- Joins a hand lever to the stem of a vacuum valve and limits its travel to 90°, anticlockwise from shut to open as seen from above.
- Datum: stem axis and the top face of the bonnet, 37 mm across, from which the stem rises.
- The stem is 11.95 mm across and ends 22.5 mm up, with a 0.8 mm chamfer. It has a flat 5 mm from its axis, centred 11.5 mm up, and a second one 4 mm from the axis at its top, facing the lever, 90° anticlockwise from the first as seen from above.
- A fixed lug stands 4.5 mm high on the bonnet. It is 7.5 mm wide with round ends, curved on a 12.5 mm radius, spans 20° between end centres and lies under the shut lever.
- The lever is a 10 mm rod with 12 mm of M10 x 1 thread. It rises at 16° from a point 16 mm up the axis, and its ball is 118 mm along it.
- Torque: 6 N m. The stop must take the same.
- 20 a year.

Everything the hub needs fits in a turned cone, 38 mm at the foot, 30 mm at the top and 27 mm high. It runs 1.5 mm above the bonnet.

The stop costs no extra part. A curved groove in the underside, 8 mm wide and 3.6 mm deep, runs over the lug, and its ends meet the lug after 90°. At 12.5 mm radius, 6 N m puts 480 N on them, one reason for 17-4PH.

The stem's bore is reamed 12 mm, 21 mm deep. An M8 set screw bears on the first flat. The lever is screwed through the wall until its tip bears on the second, so two faces at right angles hold the stem. Its thread has about 10 mm of metal, and a small spot face gives the drill a square start on the cone.

CAD program (CadQuery, mm):

```python
"""Lever hub. Its underside lies on z = 0, 1.5 mm above the bonnet's top face; the shut lever points to -X."""

import math
import cadquery as cq

REAM_SHORT = 0.6
EDGE = 0.3
LEFT = 180
STEM_D = 12
HUB_D = 38
HUB_TOP_D = 30
HUB_H = 27
HUB_CHAMFER = 1
HUB_BORE_L = 21
HUB_SCREW = 8
HUB_SCREW_H = 10
STOP_R = 12.5
STOP_W = 7.5
STOP_ARC = 20
STOP_GROOVE = 8
STOP_GROOVE_H = 3.6
LEVER_D = 10
LEVER_H = 14.5
LEVER_RISE = 16
LEVER_ROOT = 16.5
LEVER_SPOT_D = 10.5
VALVE_TURN = 90
STOP_REACH = (STOP_ARC - math.degrees((STOP_GROOVE - STOP_W) / STOP_R)) / 2
STOP_FROM, STOP_TO = LEFT - VALVE_TURN - STOP_REACH, LEFT + STOP_REACH
LEVER_AXIS = cq.Plane(
    origin=(0, 0, LEVER_H),
    xDir=(0, 1, 0),
    normal=(-math.cos(math.radians(LEVER_RISE)), 0, math.sin(math.radians(LEVER_RISE))),
)


def turned(*corners):
    """A round piece, from the corners of its half section as (diameter, z)."""
    half = cq.Workplane("XZ").polyline([(d / 2, z) for d, z in corners]).close()
    return half.revolve(360, (0, 0, 0), (0, 1, 0))


def pilot(d):
    """The drill that goes before a reamer."""
    return round(d - 0.2, 1)


def reamed(d, depth):
    """A blind reamed hole with a flat floor, up from z = 0."""
    return turned(
        (0, 0),
        (d + 2 * EDGE, 0),
        (d, EDGE),
        (d, depth - REAM_SHORT),
        (pilot(d), depth - REAM_SHORT),
        (pilot(d), depth),
        (0, depth),
    )


def polar(r, angle):
    return r * math.cos(math.radians(angle)), r * math.sin(math.radians(angle))


def stop_arc(start, end, width):
    middle = (start + end) / 2
    inner, outer = STOP_R - width / 2, STOP_R + width / 2
    return (
        cq.Workplane("XY")
        .moveTo(*polar(outer, start))
        .threePointArc(polar(outer, middle), polar(outer, end))
        .tangentArcPoint(polar(inner, end), relative=False)
        .threePointArc(polar(inner, middle), polar(inner, start))
        .tangentArcPoint(polar(outer, start), relative=False)
        .close()
    )


def stem_hub(top_d):
    """A hub with the stem's seat, its set screw and the stop's groove."""
    hub = turned((0, 0), (HUB_D, 0), (top_d, HUB_H), (0, HUB_H))
    hub = hub.faces(">Z").edges().chamfer(HUB_CHAMFER)
    groove = stop_arc(STOP_FROM, STOP_TO, STOP_GROOVE).extrude(STOP_GROOVE_H)
    screw = cq.Workplane("XZ", origin=(0, 0, HUB_SCREW_H)).circle(HUB_SCREW / 2).extrude(-HUB_D)
    return (
        hub.cut(reamed(STEM_D, HUB_BORE_L))
        .cut(groove)  # its ends meet the bonnet's lug
        .cut(screw)  # M8
    )


lever_root = cq.Workplane(LEVER_AXIS).workplane(offset=LEVER_ROOT)
lever_spot = lever_root.circle(LEVER_SPOT_D / 2).extrude(HUB_D / 2)
lever_hole = cq.Workplane(LEVER_AXIS).circle(LEVER_D / 2).extrude(LEVER_ROOT)  # M10 x 1

result = stem_hub(HUB_TOP_D).cut(lever_spot).cut(lever_hole)
```
